- Turning a pipette's collar must turn its volume screw, click ten times a turn and drive a counter. This part links them. Heights start at the frame's deck.
- Frame: socket 10.8 mm across, 1.3 mm deep.
- Units wheel: 24 teeth, module 0.5, 12 mm off the axis, at 1.5–3.7 mm.
- Two sprung noses, 1.1 mm in radius, centred 5.55 mm out when free, at 3.7–6.3 mm. Lift 0.85 mm; 0.1 mm at rest.
- Carry pinions sweep to 4.99 mm from the axis above 6.65 mm.
- Screw head: 5.5 mm square, corners turned to 7 mm, sliding between 0 and 18.2 mm.
- Bridge: 7.4 mm hole, underside at 22.2 mm.
- Collar: two splines 1.95 mm wide, reaching in to 2.7 mm radius, at 25.2–34 mm.
- A 2.5 mm rod passes through. The button lands at 34.5 mm with up to 35 N.
- Torque 40 N·mm; steam at 121 °C; 50,000 yearly.

Injection-moulded PVDF slides well ungreased and bears steam, and one moulding can carry gear, lobes, slot and keyways.

- **Lobes:** ten, 0.9 mm in radius on a 4.4 mm circle. They reach 5.3 mm out, so a nose rises to 5.3 + 1.1 = 6.4 mm, which is the 0.85 mm asked. They end at 6.1 mm, because higher up they would strike the pinions.
- **Barrel:** 8.8 mm across, which clears the pinions by nearly 0.6 mm.
- **Screw's way:** a closed pocket inside the gear and lobes keeps both as whole rings. Above it, a 5.64 mm slot runs right through. Side slides form it parallel, so the play on the square stays 0.14 mm.
- **Strength:** beside the slot two walls remain, about 12.4 mm² together. The button's 35 N gives 35 / 12.4 = 2.8 MPa.
- **Ends:** the shoulder stops 0.3 mm under the bridge, so the sleeve turns freely. Two keyways 1 mm deep let the collar slide while it drives.

The part in CadQuery (millimetres):

```python
"""Drive sleeve, with its origin on the frame's deck. The named heights, such as DECK and LOBE_TOP, count from the foot of the pipette's handle, 56.5 lower."""

from math import acos, cos, degrees, radians, sin, tan
import cadquery as cq

DRAFT = 0.6
SLOPE = tan(radians(DRAFT))
STROKE = 16
BLOW_OUT = 3
PITCH = 0.8
TURNS = 18
CLICKS = 10
RISE, OVERRUN = PITCH * TURNS, PITCH / 2  # the screw's stops lie half a turn beyond its settings for 20 and 200 microlitres
STEM_LOW = 110
KEY_TURN = 18
DECK = 56.5
SQUARE_AF = 5.5
SQUARE_D = 7
SQUARE_L = 3
ROD_D = 2.5
SCREW_TOP = DECK + RISE + OVERRUN + SQUARE_L
BARREL_R, JOURNAL_R, NECK_R, SPLINE_W, SPLINE_DEPTH, END_FLOAT = 4.4, 5.3, 3.6, 2, 1, 0.3
GEAR_M, GEAR_TEETH, GEAR_T, DRIVE_GEAR_T, JOURNAL = 0.5, 24, 2.2, 1.7, 1.5
WHEEL_PITCH = 6.5
CARRY_T = 1.3
HUB_TOP = WHEEL_PITCH - CARRY_T
DRUM_LOW, DRIVE_TOP = DECK + JOURNAL + GEAR_T, STEM_LOW - STROKE - BLOW_OUT
BRIDGE, BRIDGE_T = DRUM_LOW + 2 * WHEEL_PITCH + HUB_TOP + END_FLOAT, 3
LOBE_CIRCLE, LOBE_R, LOBE_TOP, SLOT_LOW, SLOT_TOP, SLOT_W = 4.4, 0.9, 62.6, 63.4, SCREW_TOP + 1, SQUARE_AF + 0.14


def level(h):
    return cq.Workplane("XY", origin=(0, 0, h))


def post(d, h0, h1):
    """A drafted pin or hole, d across at h0 and narrowing toward h1."""
    length = abs(h1 - h0)
    cone = cq.Solid.makeCone(
        d / 2, d / 2 - SLOPE * length, length, cq.Vector(0, 0, h0), cq.Vector(0, 0, h1 - h0)
    )
    return cq.Workplane(obj=cone)


def gear(module, teeth, thickness):
    """Involute teeth at 20 degrees with moulding backlash, the first along +x."""
    pitch_r = module * teeth / 2
    base_r, root_r, tip_r = pitch_r * cos(radians(20)), pitch_r - 1.25 * module, pitch_r + module
    half = 90 / teeth - degrees(0.05 * module / pitch_r)

    def polar(r, angle):
        return r * cos(radians(angle)), r * sin(radians(angle))

    def flank(r):
        involute = [degrees(tan(a) - a) for a in (radians(20), acos(min(base_r / r, 1)))]
        return half + involute[0] - involute[1]

    start = max(base_r, root_r)
    middle = (start + tip_r) / 2
    foot, waist, tip = flank(start), flank(middle), flank(tip_r)
    step = 360 / teeth

    wheel = cq.Workplane("XY").moveTo(*polar(root_r, -foot))
    for k in range(teeth):
        a = step * k
        wheel = (
            wheel.lineTo(*polar(start, a - foot))
            .threePointArc(polar(middle, a - waist), polar(tip_r, a - tip))
            .threePointArc(polar(tip_r, a), polar(tip_r, a + tip))
            .threePointArc(polar(middle, a + waist), polar(start, a + foot))
            .lineTo(*polar(root_r, a + foot))
            .threePointArc(polar(root_r, a + step / 2), polar(root_r, a + step - foot))
        )
    return wheel.close().extrude(thickness)


barrel, shoulder, top = JOURNAL + DRIVE_GEAR_T, BRIDGE - END_FLOAT - DECK, DRIVE_TOP - DECK

sleeve = level(0).circle(JOURNAL_R).extrude(JOURNAL)
sleeve = sleeve.union(
    gear(GEAR_M, GEAR_TEETH, DRIVE_GEAR_T)
    .rotate((0, 0, 0), (0, 0, 1), -KEY_TURN)
    .translate((0, 0, JOURNAL))
)
sleeve = sleeve.union(post(2 * BARREL_R, barrel, shoulder))
sleeve = sleeve.union(post(2 * NECK_R, shoulder, top))

# a lobe for each click
lobes = (
    level(barrel)
    .polarArray(LOBE_CIRCLE, 0, 360, CLICKS)
    .circle(LOBE_R)
    .extrude(LOBE_TOP - DECK - barrel)
)
sleeve = sleeve.union(lobes)

# keyways for the collar
key_l = top - shoulder
key_growth = 2 * SLOPE * key_l
keyway = (
    cq.Workplane("XY", origin=(NECK_R, 0, shoulder + BRIDGE_T - 0.2))
    .rect(2 * SPLINE_DEPTH, SPLINE_W)
    .workplane(offset=key_l)
    .rect(2 * SPLINE_DEPTH + key_growth, SPLINE_W + key_growth)
    .loft(combine=False)
)
sleeve = sleeve.cut(keyway).cut(keyway.mirror("YZ"))


# the screw's square slides in this pocket, and on in a parallel slot
def pocket_outline(growth):
    return (
        cq.Sketch()
        .circle(SQUARE_D / 2 + 0.12 + growth)
        .rect(SQUARE_AF + 0.6 + 2 * growth, SLOT_W + 2 * growth, mode="i")
    )


pocket_l = SLOT_LOW - DECK
pocket = (
    level(0)
    .placeSketch(
        pocket_outline(pocket_l * tan(radians(0.5))),
        pocket_outline(0).moved(cq.Location(cq.Vector(0, 0, pocket_l))),
    )
    .loft(combine=False)
)
sleeve = sleeve.cut(pocket)
sleeve = sleeve.cut(level(pocket_l).rect(3 * BARREL_R, SLOT_W).extrude(SLOT_TOP - SLOT_LOW))
sleeve = sleeve.cut(post(ROD_D + 0.8, top, SLOT_TOP - DECK))

result = sleeve
```
